Where the lead leaves our servo it gets tugged, bent and splashed, and there is grease inside the case. We need a part that holds, protects and seals it there.

Measure from the lead's middle, in the case's outer end face. The lead is flat: three round cores side by side, each 1.6 mm. It passes a 2 mm thick aluminium wall through a notch 6.8 mm wide, from 2 mm below the lead's middle to 2 mm above. The notch is open downward until a flat cover closes it at -2. Behind the wall there is a space 11.6 mm wide, where the cover's rim still reaches a little way in at -2. Outside, the part has to fit a slot in the mounting plate, 10 mm wide and 8 mm deep. The lead is threaded through before assembly. 1,500 a year.

Grease rules out natural rubber, so this is NBR, pressed in a two-part mould round a core that draws out through the mouth.

The neck is 7.2 × 4.4 mm in a notch of 6.8 × 4. Closing the cover squeezes it, which seals the wall and grips the lead, because the way through the neck has the lead's own section.

A collar outside, 8.4 × 5.2 mm, and a flange inside, 8.4 mm wide and 1.2 thick, keep it from moving either way. The flange rises 0.9 mm above the notch but is flush with it below, where the cover's rim lies.

Outside, a boot tapers from 7.6 to 6.6 mm wide and ends 5.8 mm from the case, inside the plate's slot. The way through it flares from 5 × 1.8 to 5.2 × 2.2 mm, so the lead bends gradually and not over an edge. How hard a tug it holds is to be tested.

The part in build123d (millimetres):

```python
"""Strain relief. The origin is on the lead's middle, in the case's end face."""

from build123d import *

LOWER_JOINT = 5.6
GROOVE_DEPTH = 1
FIN_WALL = 1
LEAD_Z, CORE_D, CROWN = 7.6, 1.6, 0.5
RELIEF_COLLAR, RELIEF_COLLAR_LENGTH = (8.4, 5.2), 1.2
BOOT_ROOT, BOOT_TIP, BOOT_MOUTH, BOOT_LENGTH = (7.6, 4.7), (6.6, 3.7), (5.2, 2.2), 5.8
NECK_WIDTH, NECK_LENGTH, NECK_SQUEEZE, KEEPER_LENGTH, KEEPER_RISE = 6.8, GROOVE_DEPTH + FIN_WALL, 0.4, 1.2, 0.9
BOOT_THROAT = (5, 1.8)
NOTCH_TOP = 2 * LEAD_Z - LOWER_JOINT


def crowned(x, size):
    """A section of the strain relief."""
    half, side = size[0] / 2, size[1] / 2 - CROWN
    with BuildSketch(Plane.YZ.offset(x)) as section:
        with BuildLine():
            for way in (1, -1):
                Line((way * half, -side), (way * half, side))
                ThreePointArc((half, way * side), (0, way * size[1] / 2), (-half, way * side))
        make_face()
        fillet(section.vertices(), CROWN)
    return section.sketch


def lead_way():
    """The way through the strain relief: in the neck, which the notch squeezes, it has the lead's section; it flares toward the mouth."""
    with BuildPart() as way:
        for x, size in ((0, BOOT_THROAT), (BOOT_LENGTH, BOOT_MOUTH)):
            with BuildSketch(Plane.YZ.offset(x)):
                RectangleRounded(*size, 0.45 * CORE_D)
        loft()
        with BuildSketch(Plane.YZ):
            Rectangle(2 * CORE_D, CORE_D / 2)
            with GridLocations(CORE_D, 1, 3, 1):
                Circle(CORE_D / 2)
        extrude(amount=-NECK_LENGTH - KEEPER_LENGTH)
    return way.part


def relief_body():
    neck = NOTCH_TOP - LOWER_JOINT
    with BuildPart() as relief:
        loft([crowned(RELIEF_COLLAR_LENGTH, BOOT_ROOT), crowned(BOOT_LENGTH, BOOT_TIP)])
        extrude(crowned(0, RELIEF_COLLAR), RELIEF_COLLAR_LENGTH, dir=(1, 0, 0))
        # Neck and inner flange
        with BuildSketch(Plane.YZ):
            Rectangle(NECK_WIDTH + NECK_SQUEEZE, neck + NECK_SQUEEZE)
        extrude(amount=-NECK_LENGTH)
        with BuildSketch(Plane.YZ.offset(-NECK_LENGTH)), Locations((0, KEEPER_RISE / 2)):
            RectangleRounded(RELIEF_COLLAR[0], neck + KEEPER_RISE, CROWN)
        extrude(amount=-KEEPER_LENGTH)
    return relief.part


with BuildPart() as relief:
    add(relief_body())
    add(lead_way(), mode=Mode.SUBTRACT)

result = relief.part
```
